In the nose of a reconnaissance aircraft, a 12 mm plywood shelf stands out forward from a 12 mm plywood frame, into which it is glued with two tenons 105 mm wide, and a pair of these brackets holds it up. Taking the frame's front face and the shelf's top as datum, a 23 kg receiver sits 100 mm ahead and a 14 kg battery 293 mm ahead; touchdown loads them at 8 g. The nose shell's floor lies about 116 mm below the datum at 150 mm ahead, 81 mm at 270 mm and 42 mm at 380 mm. Cables cross through the bracket's plane 112 to 120 mm ahead and 53 to 67 mm down. The yearly need is 12.

The two boxes make (23 × 0.100 + 14 × 0.293) × 9.81 × 8 = 502 N m at the frame, or 251 N m a bracket. A flat web under the shelf carries that best where it is deepest, at the frame.

I laser-cut it from 12 mm plywood, which glues well to the plywood shelf and frame. The laser chars the edges, and glue holds badly on char, so they are sanded to clean wood first. At the frame it is 118 mm deep: 251,000 / (12 × 118² / 6) = 9 MPa. That is in the wood; the glued butt against the frame could not take it in tension. There the shelf's tenon takes the pull and the bracket's lower edge pushes: with some 100 mm between them that is 251 / 0.1 = 2,500 N, or 2,500 / (2 × 105 × 12) = 1 MPa on the tenon's glue. Forward it tapers in three slopes that follow the rising floor, and ends 340 mm out, under the battery.

Two 60 mm tenons go up into the shelf and one goes back into the frame. They set the bracket square while the glue dries and lock it against sliding. The upper ones stop 0.3 mm below the shelf's top, so that the boxes sit flat. A 40 mm hole lets the cables through.

The part in build123d (millimetres):

```python
"""Shelf gusset, lying flat: x runs aft, y up, z through its thickness.

The frame's front face is at x = -1150, the shelf's top at y = 375."""

from build123d import *

Z = Vector(0, 0, 1)
LOW = (Align.CENTER, Align.CENTER, Align.MIN)
SPAR_Y = 198
BOX_W = 61
REAR_SPAR_W = 25
LUG_REACH = 32
AILERON_Y = 560
REAR_SPAR_Y = AILERON_Y - LUG_REACH - REAR_SPAR_W
POD_FRONT, POD_BACK, BELLY_Z, KEEL_Z = -1150, 1000, 230, 125
FRAMES = {  # front face, thickness, bottom
    "nose": (POD_FRONT, 12, BELLY_Z), "bay": (-486, 12, BELLY_Z), "main": (SPAR_Y - BOX_W / 2 - 18, 18, 176),
    "rear": (REAR_SPAR_Y - 18, 18, KEEL_Z), "firewall": (POD_BACK - 18, 18, KEEL_Z)}
SHELF_Z = 375
SHELF_T = 12
GUSSET_TENONS_Y, GUSSET_TENON_Z = ((-1260, -1200), (-1440, -1380)), (275, 335)


def on(point, out=Z, across=None):
    """A place whose z points out of the face."""
    return Location(Plane(Vector(point), x_dir=across, z_dir=out))


def flat(points):
    return Face(Wire.make_polygon([Vector(p) for p in points]))


def window(x0, x1, y0, y1, radius=0):
    with BuildSketch() as sketch:
        with Locations(((x0 + x1) / 2, (y0 + y1) / 2)):
            RectangleRounded(x1 - x0, y1 - y0, radius) if radius else Rectangle(x1 - x0, y1 - y0)
    return sketch.face()


def pull(section, plane, start, end, mode=Mode.ADD):
    """Extrudes a section that lies in the plane from start to end along its normal."""
    return extrude([plane.offset(start) * face for face in section.faces()], amount=end - start, dir=plane.z_dir, mode=mode)


def drill(points, out, diameter, depth, pointed=False):
    with Locations(*(on(p, out) for p in points)):
        Cylinder(diameter / 2, depth, align=(Align.CENTER, Align.CENTER, Align.MAX), mode=Mode.SUBTRACT)
    if pointed:
        with Locations(*(on(Vector(p) - out * depth, -out) for p in points)):
            Cone(diameter / 2, 0, 0.3 * diameter, align=LOW, mode=Mode.SUBTRACT)


def at_z(points, z):
    return [(x, y, z) for x, y in points]


def plate(section, thickness, holes=()):
    """A flat piece on z = 0; holes: (points, diameter)."""
    with BuildPart() as part:
        pull(section, Plane.XY, 0, thickness)
        for points, diameter in holes:
            drill(at_z(points, thickness), Z, diameter, thickness)
    return part.part


under = SHELF_Z - SHELF_T
face = flat([(POD_FRONT, 245), (POD_FRONT, under), (-1490, under), (-1490, 345), (-1420, 308), (-1290, 268)]) + window(POD_FRONT - 1, POD_FRONT + FRAMES["nose"][1], *GUSSET_TENON_Z)

result = plate(face + [window(a, b, under - 1, SHELF_Z - 0.3) for a, b in GUSSET_TENONS_Y], SHELF_T, [([(-1270, 315)], 40)])
```
